- Closes the rear of a reversible five-vane air motor, admits its air and carries the rotor's rear bearing.
- Datum: the face against the cylinder, on the motor's axis.
- Housing bore 32 mm; the motor slides in as a cartridge.
- Air arrives through a gasket behind and enters notches in the cylinder ahead. Both have two arcs, 4 mm wide on 12.5 mm radius, with end centres 28° and 70° either side of the top, where rotor and cylinder meet.
- Bearing 6 x 19 x 6, front face 2.5 mm behind the datum. It alone sets the rotor's end gap of 0.05 mm.
- Rotor collar: 7.4 mm diameter.
- A 2 mm locating pin passes through, 13.5 mm above the axis.
- For starting, air must reach the space under the vanes' ends, which opens from 4 mm radius outward.
- Clamped with 680 N; oiled air at 7 bar; vane ends rub at 15,000 rpm.
- 4,000 a year.

Vane ends rub on this face and the bearing's place sets a 0.05 mm gap, so I choose 16MnCr5, turned, milled, case-hardened and ground.

The thickness is 8.5 mm: 6 mm for the bearing and a 2.5 mm web. The pocket is 18.995 mm, a light press on the outer ring. Beyond it a 15 mm recess, 0.4 mm deep, keeps the web off the turning inner ring. The rotor's collar passes a 7.6 mm hole.

Both ports go straight through. They leave 1 mm of wall to the bearing pocket and 1.5 mm to the rim, so neither can grow much.

From each port a groove 2.5 mm wide and 1 mm deep runs inward, then round at 6 mm radius from 45° to 130°. It feeds air under the vanes while their chamber grows. The two grooves are mirrored, so the motor starts either way. Over the recess 1.1 mm of web remains.

The pin's hole is 2.1 mm. The bought spring pin is about 2.3 mm where it stands free, so the plate has to be pressed over it.

CAD program (FreeCAD, mm):

```python
"""End plate. The origin is on the rear face, against the gasket, with y up and z toward the cylinder; the datum face is at z = 8.5."""

import math

import FreeCAD as App
import Part
from FreeCAD import Vector

PLAY = 0.04
CLEAR = 0.2
EDGE = 0.3
B626 = (6, 19, 6)
K5 = 0.005
MOTOR_PIN = (2, 1.2, 18)
PIN_PLAY = 0.1
BORE = 32
PLATE_T = 8.5
COLLAR_D = 7.4
RECESS_D = 15
MOTOR_D = BORE - PLAY / 2
PORT_R = 12.5
PORT_W = 4
PORT_FROM = 28
PORT_TO = 70
LIFT_R, LIFT_W, LIFT_DEEP, LIFT_FROM, LIFT_TO = 6, 2.5, 1, 45, 130  # grooves that lead air under the vanes
PIN_R = 13.5


def polar(radius, angle):
    a = math.radians(angle)
    return Vector(radius * math.cos(a), radius * math.sin(a), 0)


def arc_slot(radius, start, end, width, height):
    """Round-ended slot along an arc about the origin."""
    inner, outer = radius - width / 2, radius + width / 2
    middle = (start + end) / 2
    outline = Part.Wire([
        Part.Arc(polar(outer, start), polar(outer, middle), polar(outer, end)).toShape(),
        Part.Arc(
            polar(outer, end),
            polar(radius, end) + polar(width / 2, end + 90),
            polar(inner, end),
        ).toShape(),
        Part.Arc(polar(inner, end), polar(inner, middle), polar(inner, start)).toShape(),
        Part.Arc(
            polar(inner, start),
            polar(radius, start) + polar(width / 2, start - 90),
            polar(outer, start),
        ).toShape(),
    ])
    return Part.Face(outline).extrude(Vector(0, 0, height))


def both_sides(shape):
    return shape.fuse(shape.mirror(Vector(0, 0, 0), Vector(1, 0, 0)))


def ports():
    """The forward and the reverse port, either side of the top."""
    return both_sides(arc_slot(PORT_R, 90 + PORT_FROM, 90 + PORT_TO, PORT_W, PLATE_T))


def lift_grooves():
    half = LIFT_W / 2
    outline = Part.Wire([
        Part.LineSegment(Vector(LIFT_R, -half, 0), Vector(PORT_R, -half, 0)).toShape(),
        Part.Arc(Vector(PORT_R, -half, 0), Vector(PORT_R + half, 0, 0), Vector(PORT_R, half, 0)).toShape(),
        Part.LineSegment(Vector(PORT_R, half, 0), Vector(LIFT_R, half, 0)).toShape(),
        Part.Arc(Vector(LIFT_R, half, 0), Vector(LIFT_R - half, 0, 0), Vector(LIFT_R, -half, 0)).toShape(),
    ])
    inlet = Part.Face(outline).extrude(Vector(0, 0, LIFT_DEEP))
    inlet.rotate(Vector(0, 0, 0), Vector(0, 0, 1), 90 + LIFT_FROM)
    groove = arc_slot(LIFT_R, 90 + LIFT_FROM, 90 + LIFT_TO, LIFT_W, LIFT_DEEP)
    grooves = both_sides(groove.fuse(inlet).removeSplitter())
    grooves.translate(Vector(0, 0, PLATE_T - LIFT_DEEP))
    return grooves


plate = Part.makeCylinder(MOTOR_D / 2, PLATE_T)
plate = plate.makeChamfer(EDGE, [e for e in plate.Edges if isinstance(e.Curve, Part.Circle)])

# bearing seat, recess and collar hole
seat_r = (B626[1] - K5) / 2
plate = (
    plate.cut(Part.makeCylinder(seat_r, B626[2]))
    .cut(Part.makeCone(seat_r + EDGE, seat_r, EDGE))
    .cut(Part.makeCylinder(RECESS_D / 2, B626[2] + 2 * CLEAR))
    .cut(Part.makeCylinder((COLLAR_D + CLEAR) / 2, PLATE_T))
)

pin_hole = Part.makeCylinder((MOTOR_PIN[0] + PIN_PLAY) / 2, PLATE_T, Vector(0, PIN_R, 0))
plate = plate.cut(ports()).cut(pin_hole).cut(lift_grooves())

result = plate.removeSplitter()
Part.show(result)
```
